This plate closes the belly of a sealed drone, cools its electronics and carries the bait. Origin: under the aircraft's centre on the belly face; y aft.
- Opening: 56 x 108 mm, corners 4 mm, centred at y 26.5. A gasket reaches 4.5 mm beyond it. Screws, 2.9 mm: x ±35 at y -17, 12, 41, 70; x ±25 at y -34.5, 87.5.
- Inside: a circuit board 14 mm up, on M2.5 screws at (0, -15), (±22, 25), (0, 65). Four speed controllers, 21 x 36 mm, at x ±14.5, y -1 and 51, need cooling; there's no airflow inside.
- Outside: bait release 8.5 mm down, on M2.5 screws at x ±9.5, y -2.75 and 12.25, loaded with 30 N. Servo tabs against faces at x 11, M2 screws at y 31 and 64, 9 mm down. Its lead needs a 5 mm hole at (0, 73.5).
- Salt water; 3,000 a year.

Heat has to leave through this plate, and posts stand on both sides of it, so I die-cast it in A380. The plate is 84 x 134 mm and 2.5 mm thick, smooth inside where the controllers press on it.

Within the ring of screws, fins 3.5 mm high cover the outside wherever release, servo and lead leave room. They run fore and aft, with the airflow, at a pitch of 4.5 mm, and more than double the surface where they stand. All cast walls have draft for the die; the holes for the plate's screws and the lead are straight, and are drilled afterwards.

A rim 2 mm high drops into the opening with 0.6 mm of play all round and places the plate before the screws go in.

The posts are cast, then drilled and tapped. The release's threads are blind and leave about 2.5 mm of metal above them, so no screw opens a path into the hull. The servo sits against two lugs outside. Passivation and powder coat keep the salt off the faces. The threads have to stay free of powder, so the stainless screws of release and servo must be bedded in sealant, or salt water will eat the aluminium round them.

CAD program (CadQuery, mm):

```python
"""Belly plate."""

import math
import cadquery as cq

DIE_DRAFT = 3
BELLY = 89
CLEAR = {2.9: 3.2, 2.2: 2.5}
PLATE, PLATE_Y, PLATE_T = (84, 134, 7), 26.5, 2.5
PLATE_SIDE_SCREWS, PLATE_SCREW_PITCH, PLATE_END_SCREWS = 35, 29, (25, 61)
FIN, FIN_HIGH, FIN_GRID, FIN_PITCH = (1.7, 8.6), 3.5, (13, 10), (4.5, 11)
BAY, BAY_RIM, BAY_PLAY = (56, 108, 4), 2, 0.6  # the opening that it shuts
POWER_POSTS, POST_D, POWER_Z = [(0, -15), (22, 25), (0, 65)], 5, 103
SMALL_SCREW, SMALL_CORE, SMALL_TAPPED, SMALL_DRILLED = 2.5, 2.05, 5.2, 6  # M2.5
GROMMET_AT = (0, 73.5)
GROMMET = (2, 5, 8)
HOOK_TIP = -6.5
GUIDE_END = 16
HOUSING = (27, 26, 3)
HOUSING_Z = 80.5
HOUSING_SCREWS = (19, 15)
HOUSING_TAPPED, HOUSING_DRILLED = 4.6, 5.4  # 2.5 of metal stays under the holes
SERVO_Y = 47.5
SERVO_Z = 80
SERVO_TAB_X, SERVO_TAB, SERVO_SCREW_PITCH, SERVO_LUG = 9, (2, 37, 6), 33, (4, 4, 10)


def tan(a):
    return math.tan(math.radians(a))


def across(p):
    """The same point on the other side of the aircraft."""
    return (-p[0], *p[1:])


def both(points):
    return [q for p in points for q in ((p, across(p)) if p[0] else (p,))]


def posts(points, d, tip, root, draft):
    """Bosses that are d across at their tips and widen toward their roots."""
    high = abs(root - tip)
    cone = cq.Solid.makeCone(d / 2 + high * tan(draft), d / 2, high, cq.Vector(0, 0, root), cq.Vector(0, 0, tip - root))
    return cq.Workplane("XY").pushPoints(points).eachpoint(lambda loc: cone.moved(loc), True)


def rounded(size, grow=0):
    """A rectangle (wide, long, corner radius), grown all round."""
    return cq.Sketch().rect(size[0] + 2 * grow, size[1] + 2 * grow).vertices().fillet(size[2] + grow)


def drafted(outline, at, root, tip, draft):
    """A pad, or the steel for a pocket, that has this outline at its root and narrows toward its tip."""
    return cq.Workplane("XY", origin=(*at, root)).placeSketch(outline).extrude(tip - root, taper=draft)


def tapped(d, core, tapped_deep, drilled_deep, point=118):
    """A blind tapped hole, down from z = 0."""
    profile = [(0, 0), (d / 2, 0), (d / 2, -tapped_deep), (core / 2, -tapped_deep), (core / 2, -drilled_deep), (0, -drilled_deep - core / 2 / tan(point / 2))]
    return cq.Workplane("XZ").polyline(profile).close().revolve(360, (0, 0, 0), (0, 1, 0))


def grid(size, at=(0, 0)):
    return [(at[0] + i * size[0] / 2, at[1] + j * size[1] / 2) for i in (1, -1) for j in (1, -1)]


PLATE_SCREWS = both([(PLATE_SIDE_SCREWS, PLATE_Y + k * PLATE_SCREW_PITCH) for k in (-1.5, -0.5, 0.5, 1.5)]
                    + [(PLATE_END_SCREWS[0], PLATE_Y + k * PLATE_END_SCREWS[1]) for k in (-1, 1)])
HOUSING_Y = (HOOK_TIP + GUIDE_END) / 2
HOUSING_HOLES = grid(HOUSING_SCREWS, (0, HOUSING_Y))
SERVO_LUG_X = SERVO_TAB_X + SERVO_TAB[0]
SERVO_HOLES = [SERVO_Y + s * SERVO_SCREW_PITCH / 2 for s in (1, -1)]


def fin_places():
    """The grid of fins, less the clearing for the release and its lead."""
    places = [((i - (FIN_GRID[0] - 1) / 2) * FIN_PITCH[0], PLATE_Y + (j - (FIN_GRID[1] - 1) / 2) * FIN_PITCH[1]) for i in range(FIN_GRID[0]) for j in range(FIN_GRID[1])]
    housing = lambda x, y: abs(x) < HOUSING[0] / 2 + 2 and abs(y - HOUSING_Y) < (HOUSING[1] + FIN[1]) / 2
    servo = lambda x, y: x > -FIN_PITCH[0] - 1 and abs(y - SERVO_Y) < SERVO_TAB[1] / 2 + FIN[1] / 2 + 1
    lead = lambda x, y: abs(x - GROMMET_AT[0]) < GROMMET[2] and y > SERVO_Y
    return [p for p in places if not (housing(*p) or servo(*p) or lead(*p))]


def cast_belly_plate():
    low, post_top, lug_low = -PLATE_T, POWER_Z - BELLY, -PLATE_T - SERVO_LUG[2]
    middle = (0, PLATE_Y)
    fins = (
        cq.Workplane("XY", origin=(0, 0, low))
        .pushPoints(fin_places())
        .slot2D(FIN[1], FIN[0], 90)
        .extrude(-FIN_HIGH, taper=DIE_DRAFT)
    )
    plate = (
        drafted(rounded(PLATE), middle, 0, low, DIE_DRAFT)
        .union(drafted(rounded(BAY, -BAY_PLAY), middle, 0, BAY_RIM, DIE_DRAFT))
        .cut(drafted(rounded(BAY, -BAY_PLAY - 1.8), middle, BAY_RIM, 0, 2 * DIE_DRAFT))
        .union(fins)
        .union(posts(both(POWER_POSTS), POST_D, post_top, 0, DIE_DRAFT / 2))
        .union(posts(HOUSING_HOLES, POST_D, HOUSING_Z - BELLY, low, DIE_DRAFT))
    )
    lug = rounded((SERVO_LUG[0], SERVO_LUG[1] + 0.6, 0.8))
    for y in SERVO_HOLES:
        plate = plate.union(drafted(lug, (SERVO_LUG_X + SERVO_LUG[0] / 2 - 0.1, y), low, lug_low, DIE_DRAFT / 2))
    return (
        plate
        .cut(cq.Workplane("XY").pushPoints(PLATE_SCREWS).circle(CLEAR[2.9] / 2).extrude(low))
        .cut(cq.Workplane("XY").pushPoints([GROMMET_AT]).circle(GROMMET[1] / 2).extrude(low))
    )


hole = tapped(SMALL_SCREW, SMALL_CORE, SMALL_TAPPED, SMALL_DRILLED)
shallow = tapped(SMALL_SCREW, SMALL_CORE, HOUSING_TAPPED, HOUSING_DRILLED).rotate((0, 0, 0), (1, 0, 0), 180)

plate = cast_belly_plate()
for p in both(POWER_POSTS):
    plate = plate.cut(hole.translate((*p, POWER_Z - BELLY)))
for p in HOUSING_HOLES:
    plate = plate.cut(shallow.translate((*p, HOUSING_Z - BELLY)))
plate = plate.cut(
    cq.Workplane("YZ", origin=(SERVO_LUG_X - 1, 0, 0))
    .pushPoints([(y, SERVO_Z - BELLY) for y in SERVO_HOLES])
    .circle(2 / 2)
    .extrude(SERVO_LUG[0] + 1)
)  # M2

result = plate
```
